Dirty water is sucked up from between the two blades of a floor squeegee and leaves through its top plate into a hose. A connection is needed between plate and hose.

- Plate: stainless steel, 8 mm thick, level, with a 34 mm hole.
- The hole's centre is 27 mm from the plate's rear edge; a bracket ends 24 mm ahead of it.
- Hose: its rubber cuff is made for a 38 mm pipe, grips over 25 mm of length, and comes from above.
- The hose tugs whenever the squeegee swings or lifts.
- Lint and hair must not catch on the way up.
- Always wet with dirty water and detergent. 200 a year.

The cuff settles the outside at 38 mm, and the plate's metal settles the rest: a short piece of 304 tube, welded upright over the hole and passivated with the plate. A plastic spigot would need a flange, a seal and two screws, which would fit only to the left and right of the hole; the weld does without all of them.

The wall is 1.5 mm, so the bore is 35 mm. It is slightly wider than the 34 mm hole below, so the flow meets no ledge on which hair could hang.

At 40 mm long, the tube gives the cuff its 25 mm and keeps 15 mm free at the foot, so the rubber stays off the weld. The tube stands 8 mm inside the plate's rear edge and 5 mm behind the bracket, which leaves a margin for the weld all round.

The part in build123d (millimetres):

```python
"""Hose stub."""

from build123d import *

CUT = Mode.SUBTRACT
COWL_Z = 345
BOX_TOP = 1509
POLE_D = 70
POLE_WALL = 3
POLE_TOP = 1790
NOZZLE_D = 20
NOZZLE_LONG = 164
DRAIN_TUBE = (38, 3)
PLATE_Z = 310
TUBE = (40, 60, 4)
HOLE_REACH = 12


def across(axis, lo, hi):
    """The sketch plane square to an axis: (y, z) across x, (x, z) across y, (x, y) across z."""
    lo, hi = sorted((lo, hi))
    return axis.offset(lo) if isinstance(axis, Plane) else {"x": Plane.YZ.offset(lo), "y": Plane.XZ.offset(-hi), "z": Plane.XY.offset(lo)}[axis]


def rounds(axis, lo, hi, d, spots=((0, 0),), mode=Mode.ADD):
    with BuildSketch(across(axis, lo, hi)) as sketch:
        with Locations(*spots):
            Circle(d / 2)
    return extrude(sketch.sketch, abs(hi - lo), mode=mode)


def holes(axis, lo, hi, d, spots=((0, 0),)):
    return rounds(axis, lo, hi, d, spots, CUT)


def pipe(d, wall, long):
    with BuildPart() as part:
        rounds("z", 0, long, d)
        holes("z", 0, long, d - 2 * wall)
    return part.part


PIPES = {"pole": (POLE_D, POLE_WALL, POLE_TOP - BOX_TOP), "nozzle": (NOZZLE_D, 1.5, NOZZLE_LONG), "post": (20, 6, COWL_Z - PLATE_Z), "hose_stub": (38, 1.5, 40),
         "inlet_pipe": (38, 3, 390), "suction_pipe": (50, 3, 122), "drain_stub": (*DRAIN_TUBE, HOLE_REACH + 30), "rail_sleeve": (14, 2.5, TUBE[0])}

result = pipe(*PIPES['hose_stub'])
```
